A printer cleans its nitrogen in a sheet-metal box with two filter cassettes, one behind the other. Four posts stand on the box's back wall. They carry the cover and keep the cassettes in place.

- The box's rim is 117.5 mm from the inside of the back wall. The cover must stop 2 mm beyond the rim, to squeeze a 3 mm gasket by 1 mm.
- The cover is 2 mm thick and held by M4 × 20 thumb screws, one on each post's axis. Users undo them by hand to change filters.
- The two downstream posts stop the cassettes, whose end face lies 5 mm from the posts' axes.
- The two upstream posts carry sponge tubes with a 10.1 mm bore.
- Load: at most 5 mbar on a cassette face of 213 × 115.5 mm, shared by two posts and centred 60 mm from the back wall.
- Nitrogen at about 55 °C, with some nylon dust.
- Yearly need: 6,000.

One post does two jobs here: it is a distance piece for the cover, and it keeps the filters in place. I made it from 10 mm round stainless bar, sawn to length, drilled and tapped at one end, and welded to the box.

- **Length:** 117.5 + 2 = 119.5 mm. The cover lands on the posts' ends, so the gasket gets its 1 mm of squeeze however hard the user turns the screws.
- **Diameter:** the radius of 5 mm brings the downstream posts just up to the cassettes' end face. The same bar fits the sponge tubes upstream, so all four posts are alike.
- **Strength:** the gas pushes with 0.0005 N/mm² × 213 × 115.5 mm = 12 N, or 6 N a post. Even if the cover gave no support, that is 6 × 60 / 98 mm³ = 4 MPa at the weld.
- **Thread:** M4, 21 mm deep. The screw reaches 18 mm in, so it can't bottom before the cover is tight.

The part in OpenSCAD (millimetres):

```openscad
// Filter post.

$fn = 96;
eps = 0.01;

PANEL_T = 1.5;
GASKET_T = 3;
SQUEEZE = 1;
FILTER_X = [147, 266];
FILTER_GAP = GASKET_T - SQUEEZE;
POST_D = 10;
POST_L = FILTER_X[1] + FILTER_GAP - FILTER_X[0] - PANEL_T;
BORE_D = 4;
BORE_L = 21;

module post() {
    difference() {
        cylinder(d = POST_D, h = POST_L);
        translate([0, 0, POST_L - BORE_L])
            cylinder(d = BORE_D, h = BORE_L + eps);
    }
}

post();
```
